Distances are along the axle from the tyre's middle plane.

- Job: carry a 300 mm wheel that is either driven or runs free on its axle.
- Axle: 25 mm, with a shoulder 51.5 mm inboard.
- Bushes: two, 25 × 32 × 20 mm, each with a flange 39 mm across and 3.5 mm thick.
- Wheel rim: 94 mm bore, 4 mm web, barrel 140 mm inside, six 9 mm holes on a 112 mm circle for M8 × 16 screws. The web seats 12 mm inboard.
- Drive disc: its face is 2 mm outboard. A 12 mm pin at 31 mm radius, its tip chamfered by 1 mm, comes 15 mm out of it, and draws back by 12 mm.
- Loads: 4000 N on the wheel; 110 N m drive, 180 N m peak.
- Wet and dusty. 400 a year.

Shoulder and disc leave 53.5 mm. Two bush flanges take 7 mm, so a 46 mm hub keeps 0.5 mm of end play.

It is turned from C45. A 32 mm bore takes both bushes. The tyre's middle lies outboard of the outer bush's centre, so with the wheel running free that bush carries more than the wheel load: about 4000 × 41.5/33 = 5.0 kN, or 10 MPa on 25 × 20 mm.

A 132 mm flange, 14 mm thick, holds the six M8 threads. A 93.9 mm spigot centres the rim, so the screws only clamp.

Two 12.2 mm holes face the disc, half a turn apart, so the pin never has far to go to find one. They are 12 mm deep and the pin enters 11 mm. At peak it pushes with 180/0.031 = 5.8 kN, about 48 MPa on the hole's wall. That push also bears on the outer bush, with up to 5.8 × 34.5/33 = 6.1 kN. With the wheel load that makes about 11 kN, or 22 MPa, but hub and axle then turn together, so the bush doesn't slide. Behind the flange the body drops to 56 mm to save weight.

The model, in build123d:

```python
"""Wheel hub. z = 0 is its inboard end, 48 mm inboard of the tyre's middle plane, and z points outboard.
WHEEL_HUB_Y and RIM_Y are measured from the machine's middle."""

import math
from build123d import *

BUSH_D = 32
WHEEL_HUB_Y = 252
WHEEL_HUB_L = 46
RIM_PCD = 112
DISC_PIN_R = 31
RIM_SPIGOT = 94
LOCK_D = 12
LOCK_TRAVEL = 12


def polar(r, angle):
    return r * math.cos(math.radians(angle)), r * math.sin(math.radians(angle))


def bolt_circle(count, pcd, start=0, at=(0, 0)):
    return [(at[0] + x, at[1] + y) for x, y in (polar(pcd / 2, start + 360 * k / count) for k in range(count))]


def rounded_path(points, closed=True):
    """Lines and arcs through corners (position, radius)."""
    spans = []
    for k, (corner, r) in enumerate(points):
        if not r:
            spans.append((corner, None, corner))
            continue
        a, b = (points[k - 1][0] - corner).normalized(), (points[(k + 1) % len(points)][0] - corner).normalized()
        half = math.radians(a.get_angle(b)) / 2
        spans.append((corner + a * (r / math.tan(half)), corner + (a + b).normalized() * (r / math.sin(half) - r), corner + b * (r / math.tan(half))))
    edges = []
    for k, (start, middle, end) in enumerate(spans):
        if middle is not None:
            edges.append(Edge.make_three_point_arc(start, middle, end))
        if closed or k + 1 < len(spans):
            edges.append(Edge.make_line(end, spans[(k + 1) % len(spans)][0]))
    return Wire(edges)


def outline(points, radius=0):
    """A face through corners (x, y) or (x, y, radius), looking up."""
    if sum(a[0] * b[1] - a[1] * b[0] for a, b in zip(points, [*points[1:], points[0]])) < 0:
        points = points[::-1]
    return Face(rounded_path([(Vector(p[0], p[1]), p[2] if len(p) > 2 else radius) for p in points]))


def corners(section):
    """The (radius, z) corners of a turned section, which is given as (diameter, z) or (diameter, z, chamfer)."""
    points, found = [Vector(p[0] / 2, p[1]) for p in section], []
    for k, p in enumerate(points):
        ends = [p + (q - p).normalized() * section[k][2] for q in (points[k - 1], points[(k + 1) % len(points)])] if len(section[k]) > 2 else [p]
        found += [(q.X, q.Y) for q in ends]
    return found


def half_section(section):
    return Plane.XZ * outline(corners(section))


def holes(places, d, z0=-400, z1=400, plane=Plane.XY):
    with Locations(*[plane * Pos(x, y, (z0 + z1) / 2) for x, y in places]):
        Cylinder(d / 2, abs(z1 - z0), mode=Mode.SUBTRACT)


RIM_Y, RIM_SCREWS = WHEEL_HUB_Y + 36, bolt_circle(6, RIM_PCD, 30)
WHEEL_HUB = [(BUSH_D, 0, 0.8), (56, 0, 1), (56, 22), (132, 22, 1), (132, RIM_Y - WHEEL_HUB_Y, 0.5), (RIM_SPIGOT - 0.1, RIM_Y - WHEEL_HUB_Y), (RIM_SPIGOT - 0.1, WHEEL_HUB_L, 1), (BUSH_D, WHEEL_HUB_L, 0.8)]

with BuildPart() as hub:
    revolve(half_section(WHEEL_HUB), axis=Axis.Z)
    holes(RIM_SCREWS, 8)
    holes(bolt_circle(2, 2 * DISC_PIN_R), LOCK_D + 0.2, WHEEL_HUB_L - LOCK_TRAVEL, WHEEL_HUB_L)

result = hub.part
```
